This floating mount carries a 0.6 kg camera gimbal at a drone's nose, with the gimbal's centre of mass 110 mm ahead of the front supports, loads to 3 g, and 40 needed a year. From the hub's axis, nose toward -y, silicone bushes with 9 mm necks and 14 mm faces grip the mount at (±34, -74) and (±57, 50), its top lying 24.9 mm below the gimbal's roll axis; the motor bracket's M3 screws are at (±12, -73), and a control board's M2.5 screws on a 36 x 22 mm pattern centred at y = -44. It must clear a 75 mm wide battery behind y = -12 and 7 mm posts at (±43, 0), and must stop the gimbal's yoke, whose flat underside is 10.9 mm below the roll axis from y = -94 to -110, at 40 degrees of roll each way.

The battery fills the middle, so the plate is a U: a broad front under the motor and two rails running aft, 12 mm wide at their roots. Their inner edges lie close to x = 50, which clears the posts by about 3 mm.

At 3 g the gimbal puts 17.7 x 0.110 = 1.95 N m on the front supports. At the rails' roots, y = -26, 1.2 N m is left. Two rails of 3.175 mm sheet have a modulus of 40 mm³, so the stress is about 30 MPa. Stiffness sets the thickness: 1.9 mm sheet would bend 4.7 times as far and let the camera nod.

A tongue reaches 8 mm under the yoke. Its half width is (24.9 cos 40° - 10.9) / sin 40° = 12.7 mm, so the yoke's underside meets its edge at 40 degrees. The whole shape is flat, so it suits laser cutting from 7075, which is stocked at 3.175 mm (1/8 inch). A plate of 3.42 mm would bend a fifth less, but the alloy isn't stocked at that thickness. The designer of the supports is asked for posts 23.175 mm long through the bushes: the plate and two bushes squeezed to 10 mm each, 0.25 mm less than a 3.42 mm plate would need. The bushes' necks are to be at most 1.58 mm long, half the plate, so that they don't meet. The model below doesn't include the posts.

The part in CadQuery (millimetres):

```python
"""Carrier. Carries the whole gimbal. Its rails run aft beside the battery, and its tongue is the yoke's stop each way.
The solid's z = 0 is the plate's underside; CARRIER_TOP and YOKE_TOP count from the roll axis."""

import math
import cadquery as cq

HUB_SHEET = 1.9
CLEAR_M25, CLEAR_M3 = 2.7, 3.2
HUB_GAP = 26
HUB_TOP = HUB_GAP / 2 + HUB_SHEET
YOKE_BACK = -94
YOKE_GAP = 18
YOKE_TOP = YOKE_GAP / 2 + HUB_SHEET
ROLL_STOP = 40
ROLL_L = 18
BRACKET_T = 6
BRACKET_SCREWS = 24
BRACKET_Y = YOKE_BACK + ROLL_L
CUSHION_D = 14
CUSHION_H = 10
CUSHION_NECK = 9
CUSHIONS = [(side * x, y) for x, y in ((34, -74), (57, 50)) for side in (-1, 1)]
CARRIER_T, CARRIER_EYE, CARRIER_REAR, RAIL_W, TONGUE_REACH = 3.175, 8, -26, 12, 8  # 1/8 inch sheet
CARRIER_TOP = -HUB_TOP - CUSHION_H
CONTROL_Y, CONTROL_HOLES = -44, (36, 22)


def polar(r, degrees):
    return r * math.cos(math.radians(degrees)), r * math.sin(math.radians(degrees))


def band(*circles):
    """The outline of a band that is led anticlockwise round circles (x, y, r). A negative r makes a hollow."""
    pairs = list(zip(circles, circles[1:] + circles[:1]))
    normals = [math.atan2(b[1] - a[1], b[0] - a[0]) - math.acos((a[2] - b[2]) / math.dist(a[:2], b[:2])) for a, b in pairs]
    on = lambda c, angle: (c[0] + c[2] * math.cos(angle), c[1] + c[2] * math.sin(angle))
    outline = cq.Workplane("XY").moveTo(*on(circles[0], normals[-1]))
    for k, (a, b) in enumerate(pairs):
        come, go = normals[k - 1], normals[k]
        sweep = (go - come) % math.tau if a[2] > 0 else -((come - go) % math.tau)
        outline = outline.threePointArc(on(a, come + sweep / 2), on(a, go)).lineTo(*on(b, go))
    return outline.close()


def both_sides(*right):
    """Circles up the right side of an outline, and their mirror images down the left."""
    return (*right, *((-x, y, r) for x, y, r in reversed(right) if x))


BRACKET_FEET = [(side * BRACKET_SCREWS / 2, BRACKET_Y + BRACKET_T / 2) for side in (-1, 1)]

(front_x, front_y), (rear_x, rear_y) = CUSHIONS[1], CUSHIONS[3]
cos, sin = polar(1, ROLL_STOP)
tongue, rail = (-CARRIER_TOP * cos - YOKE_TOP) / sin, rear_x - CUSHION_D / 2

window = cq.Workplane("XY", origin=(0, CONTROL_Y, 0)).rect(26, 26).extrude(CARRIER_T).edges("|Z").fillet(6)

carrier = (
    band(*both_sides((tongue - 2, YOKE_BACK - TONGUE_REACH + 2, 2), (tongue + 5, front_y - CARRIER_EYE - 5, -5), (front_x, front_y, CARRIER_EYE),
                     (rail + RAIL_W - 20, CARRIER_REAR, 20), (rear_x, rear_y, CARRIER_EYE), (rail - 10, CARRIER_REAR + 10, -10)))
    .extrude(CARRIER_T)
    .pushPoints(CUSHIONS).circle(CUSHION_NECK / 2).extrude(CARRIER_T, combine="cut")
    .pushPoints(BRACKET_FEET).circle(CLEAR_M3 / 2).extrude(CARRIER_T, combine="cut")
    .pushPoints([(-front_x, CONTROL_Y), (front_x, CONTROL_Y)]).circle(10).extrude(CARRIER_T, combine="cut")
    .center(0, CONTROL_Y)
    .rarray(*CONTROL_HOLES, 2, 2).circle(CLEAR_M25 / 2).extrude(CARRIER_T, combine="cut")
    .cut(window)
)

result = carrier
```
